This part hangs a small rubber suction cup from a robot's tool plate and leads its vacuum out sideways. Measure from the floor of the plate's recess, which is 8.05 to 8.1 mm across and 1.5 mm deep; an M5 screw on its axis reaches 5 to 6 mm below the floor and is tightened to 1.5 N m. A hose fitting with a 4 mm long male M5 thread and an 8 mm gasket enters square to that axis. The cup's collar is 7 mm across, and its socket has a 3.7 mm bore for 1.7 mm, then 4.7 mm for 0.6 mm; it is pushed on by hand, must seal at 60 kPa of vacuum and stay on against 1.7 N. The cup's top may lie up to 20 mm below the floor, and nothing may enter the cup by more than 4 mm, because the rubber folds up there. Keep within a 14 mm circle and 9.5 g. Use is dry and indoors; 60,000 are needed a year.

The gasket needs a flat over 8 mm wide, so I start from drawn square brass, 8.5 mm across flats. It gives port face and spanner flats unmilled, and its corners reach only 12.0 mm. Both ends are turned: an 8 mm boss, 2 mm high, for the recess, and a stem for the cup.

The mounting hole is blind. About 1 mm of brass separates its drill point from the port, so the screw needs no seal. That sets the port axis 12 mm down. The cup's seat, at 17.7 mm, leaves the gasket wholly on the flat.

The stem's neck is 4 mm across and 1.5 mm long, so the 3.7 mm bore grips it and its 1.7 mm length is squeezed. The 5 mm head behind it holds the cup. A 2.8 mm tip and a nose at 30° to the axis let the rubber go on in a straight push, and the head's outer edges are rounded. The stem enters the cup by 3.8 mm. A 1.8 mm bore joins its tip to the port.

CAD program (CadQuery, mm):

```python
"""Adapter. z = 0 is the flange's face, on which the cup seats; z points up, and the floor of the plate's recess is at z = ADAPTER_H. The port opens toward -y."""

from math import radians, sqrt, tan
import cadquery as cq

ADAPTER_H = 17.7
FLATS = 8.5  # drawn square bar
BOSS_D, BOSS_H = 8, 2  # locates in an 8.05 to 8.1 recess of the tool plate
FLANGE_D, FLANGE_H = 6.6, 0.5  # the collar stands out as a small step under it
CONE_ANGLE = 30  # both ends of the square, off the end face
BLEND_R, FOOT_R = 0.4, 0.3  # flange and boss into their cones
NECK_D, NECK_L = 4, 1.5  # the cup's bead, its 3.7 mm bore, grips this neck
HEAD_D, HEAD_L = 5, 2.3
TIP_D, NOSE_ANGLE = 2.8, 30  # the tip enters the cup's bead freely, and the cone behind it opens the bead
TIP_R, NOSE_R, HEAD_BACK_R = 0.3, 0.5, 0.2  # no edge of the head cuts the rubber
ROOT_R = 0.2  # both ends of the neck
BORE_D = 1.8  # air passage
THREAD_D = 5
TAP_DRILL_D = 4.2
SINK_ANGLE = 90
MOUNT_SINK_D = 6
MOUNT_THREAD_L, MOUNT_DRILL_L = 6.5, 7.7  # blind, 1 mm clear of the port, so that the screw needs no seal
DRILL_POINT = 140
PORT_DROP = 12  # mounting face to the port's axis
PORT_SINK_D = 5.3  # the fitting's gasket seals on the flat round it
PORT_THREAD_L, PORT_DRILL_L = 5.5, 6.7  # flat-bottomed; a fitting with 4 mm of thread does not bottom
STEM_L = NECK_L + HEAD_L
NOSE_L = (HEAD_D - TIP_D) / 2 / tan(radians(NOSE_ANGLE))
PORT_Z = ADAPTER_H - PORT_DROP
CORNER_R = FLATS / sqrt(2)
CONE_SLOPE = tan(radians(CONE_ANGLE))


def drill_tip(diameter):
    """Length of a drill's point."""
    return diameter / 2 / tan(radians(DRILL_POINT / 2))


reach = CORNER_R + 1
tip, nose, back = (TIP_D / 2, -STEM_L), (HEAD_D / 2, NOSE_L - STEM_L), (HEAD_D / 2, -NECK_L)
neck = [(NECK_D / 2, -NECK_L), (NECK_D / 2, 0)]
flange, foot = (FLANGE_D / 2, FLANGE_H), (BOSS_D / 2, ADAPTER_H - BOSS_H)

# Square bar
bar = cq.Workplane("XY").workplane(offset=-STEM_L).rect(FLATS, FLATS).extrude(STEM_L + ADAPTER_H)

# Turned outline: stem, flange, two cones and the boss
outline = cq.Sketch().polygon([
    (0, -STEM_L), tip, nose, back, *neck, (FLANGE_D / 2, 0), flange,
    (reach, FLANGE_H + (reach - FLANGE_D / 2) * CONE_SLOPE),
    (reach, ADAPTER_H - BOSS_H - (reach - BOSS_D / 2) * CONE_SLOPE),
    foot, (BOSS_D / 2, ADAPTER_H), (0, ADAPTER_H), (0, -STEM_L),
])
for corner, radius in [
    (tip, TIP_R),
    (nose, NOSE_R),
    (back, HEAD_BACK_R),
    (neck[0], ROOT_R),
    (neck[1], ROOT_R),
    (flange, BLEND_R),
    (foot, FOOT_R),
]:
    outline = outline.reset().vertices(cq.selectors.NearestToPointSelector(corner)).fillet(radius)
outline = outline.reset()
turned = cq.Workplane("XZ").placeSketch(outline).revolve(360, (0, 0, 0), (0, 1, 0))
adapter = bar.intersect(turned)

# Blind mounting thread, ending in the drill's point
adapter = (
    adapter.copyWorkplane(cq.Workplane("XY", origin=(0, 0, ADAPTER_H)))
    .cskHole(THREAD_D, MOUNT_SINK_D, SINK_ANGLE, MOUNT_THREAD_L)
    .copyWorkplane(cq.Workplane("XY", origin=(0, 0, ADAPTER_H)))
    .hole(TAP_DRILL_D, MOUNT_DRILL_L)
)
point = cq.Solid.makeCone(
    TAP_DRILL_D / 2, 0, drill_tip(TAP_DRILL_D),
    pnt=cq.Vector(0, 0, ADAPTER_H - MOUNT_DRILL_L), dir=cq.Vector(0, 0, -1),
)
adapter = adapter.cut(cq.Workplane(obj=point))

# Vacuum port
port = cq.Workplane("XZ", origin=(0, -FLATS / 2, PORT_Z))
adapter = (
    adapter.copyWorkplane(port)
    .cskHole(THREAD_D, PORT_SINK_D, SINK_ANGLE, PORT_THREAD_L)
    .copyWorkplane(port)
    .hole(TAP_DRILL_D, PORT_DRILL_L)
)

# Air bore, from the stem's tip into the port only
bore = cq.Workplane("XY").workplane(offset=-STEM_L).circle(BORE_D / 2).extrude(STEM_L + PORT_Z)

result = adapter.cut(bore)
```
